- Keeps air from leaking in round the door of a vacuum robot's dust box.
- Door: a plate 119 mm wide and 52.5 high. Blades on its back enter the box; they are 113 mm apart outside and 48.1 high, starting 2.2 above the plate's lower edge.
- With the door shut, 1.9 mm remains between the plate's back and the box's flat face at the top, and 2.4 mm at the plate's lower edge, since both faces lean by their moulds' draft.
- The door is held by two small snap arms and is opened by hand after every few runs.
- Suction inside reaches 2 kPa.
- Fine dust, and a rinse now and then.
- 100,000 a year.

The snap arms are small, so the seal has to close on little force, yet hold 2 kPa. A soft semi-closed-cell EPDM foam does both; open cells would let air through the foam itself.

It is a flat frame, cut from sheet on a steel-rule die and glued to the door, where it follows the plate's edge outside and the blades inside. That makes it 3 mm wide at the sides and 2.2 above and below.

It is 3.5 mm thick, since 3 mm would be too thin. At the top the squeeze would then be 1.1 / 3 = 37 %, but at the lower edge only 0.6 / 3 = 20 %, and a warped door or moulding tolerance of 0.5 mm would leave 0.1 mm there, too little to hold 2 kPa. Foam of 3.5 mm has a squeeze of 1.6 / 3.5 = 46 % at the top and 1.1 / 3.5 = 31 % at the lower edge, which takes up several tenths and still seals. The frame covers only 8 cm², so foam of 5 kPa at a quarter squeeze pushes with 4 N there, and with about 6 N when shut. Suction pulls the door inward and helps.

The part in build123d (millimetres):

```python
"""Door seal, of soft foam that is squeezed between the door and the box's face. Drawn flat: the glued side is z = 0, and y runs up the door, whose lower edge is at y = 12.5."""

from build123d import *

WALL = 2.2
THIN = 2.0
DRAFT = 0.5
Z_BELLY = 10
Z_SEAM = 63
Z_FLOOR = Z_BELLY + WALL
Z_CASSETTE, Z_LID = Z_FLOOR + 0.1, Z_SEAM + THIN
DUST_HALF = 56.5
DOOR_HALF = 59.5
DOOR_PLAY = 0.2
DOOR_SEAL = 3.5


def rect(x0, x1, y0, y1, radius=0):
    return poly([(min(x0, x1), min(y0, y1)), (max(x0, x1), min(y0, y1)), (max(x0, x1), max(y0, y1)), (min(x0, x1), max(y0, y1))], radius)


def poly(points, radius=0):
    with BuildSketch() as sketch:
        Polygon(*points, align=None)
        if radius:
            fillet(sketch.vertices(), radius)
    return sketch.sketch


def prism(outline, z0, z1, taper=DRAFT):
    """An outline drawn at z0 and extruded to z1; it narrows by the taper on its way."""
    way = (0, 0, 1 if z1 > z0 else -1)
    with BuildPart() as part:
        extrude(Pos(0, 0, z0) * outline, amount=abs(z1 - z0), dir=way)
        if taper:
            draft([face for face in part.faces() if abs(face.normal_at().Z) < 0.5], Plane((0, 0, z0), z_dir=way), taper)
    return part.part


def prisms(outlines, z0, z1, taper=DRAFT):
    return [prism(face, z0, z1, taper) for outline in (outlines if isinstance(outlines, list) else [outlines]) for face in outline.faces()]


def pad(outlines, z0, z1, taper=DRAFT):
    add(prisms(outlines, z0, z1, taper))


Z_DOOR, Z_SPIGOT = (Z_CASSETTE + DOOR_PLAY, Z_LID), (Z_CASSETTE + WALL + DOOR_PLAY, Z_SEAM - DOOR_PLAY)

with BuildPart() as part:
    pad(rect(-DOOR_HALF, DOOR_HALF, *Z_DOOR, 1) - rect(-DUST_HALF, DUST_HALF, *Z_SPIGOT, 0.5), 0, DOOR_SEAL, 0)

result = part.part
```
